This is the lid of a tilting crossbeam that carries a 5 t welding table. Zero is where tilt axis and table axis cross; y to the left along the tilt axis, h up. The lid lies on a U-shaped trough, 480 mm wide and 1,100 long, whose walls end at h = −25. A 400 mm ring lies on the lid at h = −15; it holds a 210 mm spindle housing with eight M10 threads on a 244 mm circle, tapped right through. Trunnions of 140 mm diameter lie on the tilt axis from y = ±416 outward. On the left a bevel pinion, 197 mm across, occupies y = 312 to 410; it must slide 100 mm inward off its shaft and lift out. The 29 kN m of tilting twist leaves at the right-hand end. 25 a year, indoors.

The lid closes the trough to a box, so it should stay as whole as the parts that pass through it allow. I take 10 mm S355, which fills the height from −25 to −15, cut to the trough's full 480 × 1,100 mm.

- In the middle, a 290 mm hole clears the M10 threads, so drill and tap can run out below the ring.
- At each end, a 137 mm wide notch lets the trunnion lie half sunk in the lid and be welded along both sides.
- On the left, a well 216 mm wide starts at y = 205. The pinion has about 10 mm on each side. Drawn 100 mm inward, its toe stands at y = 212, so it still lifts out.

The well leaves a 132 mm band along each wall. It costs little strength, since the twist leaves at the other end. Its inner corners have a 40 mm radius against cracks. Everything is one laser cut; then it is welded and painted.

The part in build123d (millimetres):

```python
"""Deck. z = 0 is its underside, at h = -25; +y is left."""

from math import sqrt
from build123d import *

QUADRANT_Y = 565
WEB_T = 15
HEAD_HALF = 240
HEAD_TOP = -15
HEAD_T = 10
HEAD_Y = QUADRANT_Y - WEB_T
TRUNNION_BODY = 140
TRUNNION_IN = 416
PINION_WELL, WELL_CORNER = (108, 205), 40  # half width and inner end
DECK_HOLE = 290
WELD_GAP = 0.1
TRUNNION_CHORD = sqrt(TRUNNION_BODY ** 2 / 4 - HEAD_TOP ** 2) + WELD_GAP

with BuildPart() as piece:
    with BuildSketch():
        Rectangle(2 * HEAD_HALF, 2 * HEAD_Y)
        Circle(DECK_HOLE / 2, mode=Mode.SUBTRACT)
        with Locations((0, -HEAD_Y), (0, HEAD_Y)):
            Rectangle(2 * TRUNNION_CHORD, 2 * (HEAD_Y - TRUNNION_IN + 1), mode=Mode.SUBTRACT)
        with Locations((0, PINION_WELL[1])):
            RectangleRounded(2 * PINION_WELL[0], TRUNNION_IN - PINION_WELL[1], WELL_CORNER, align=(Align.CENTER, Align.MIN), mode=Mode.SUBTRACT)
    extrude(amount=HEAD_T)

result = piece.part
```
